The cruise motor of a drone sits in a foam nose and must come out toward the rear for service. It is bolted to the front of a metal firewall, which needs a hard seat in the foam. From the motor's axis: the can is 50 mm in diameter, the firewall has four M3 clearance holes on a 70 mm circle at 45° to the vertical, and the nose's outer surface is at least 56 mm away. The tunnel ahead of the seat is 55 mm wide and open downward. Three motor leads, together 11 mm wide, leave straight below. The propeller pulls forward with 48 N, and the motor's torque peaks at 1.3 N m. Screws go in from behind. Build rate: 600 a year.

The seat spreads 48 N and 1.3 N m into foam and holds four threads. I cut it by laser from 4 mm ABS sheet, which bonds well and is just thick enough for M3 x 4 inserts.

The frame is 74 mm square with 10 mm corners. The propeller pulls the firewall against the frame, and the frame against the foam ahead of it. About 2,100 mm² bears there, so the pressure is only 0.02 MPa, and the screws don't carry the thrust. The torque gives each screw 1,300 / 35 / 4 = 9 N.

A 55 mm hole lets the 50 mm motor pass with 2.5 mm all round, which also leaves a way for cooling air. A 14 mm gap at the bottom opens the ring for the leads. The 4 mm insert holes keep 5.5 mm of plastic to the motor hole.

The model, in build123d:

```python
"""Nose frame. Bonded in the nose round the motor, with a gap below for its leads; the firewall is screwed to its back."""

import math
from build123d import *

INSERT_D = 4
PLATE = 4
CRUISE_D = 50
FIREWALL_PCD = 70
NOSE_FRAME_W = 74
MOTOR_GAP = 2.5
LEAD_WAY = 14
CUT = Mode.SUBTRACT


def around(middle, size):
    return middle - size / 2, middle + size / 2


def corners(pitch, x=0, y=0):
    return [(u, v) for v in around(y, pitch[1]) for u in around(x, pitch[0])]


def diagonal(circle):
    return corners((circle / math.sqrt(2),) * 2)


with BuildPart() as frame:
    with BuildSketch():
        RectangleRounded(NOSE_FRAME_W, NOSE_FRAME_W, 10)
        Circle(CRUISE_D / 2 + MOTOR_GAP, mode=CUT)
        Rectangle(LEAD_WAY, NOSE_FRAME_W, align=(Align.CENTER, Align.MAX), mode=CUT)
        with Locations(*diagonal(FIREWALL_PCD)):
            Circle(INSERT_D / 2, mode=CUT)
    extrude(amount=PLATE)

result = frame.part
```
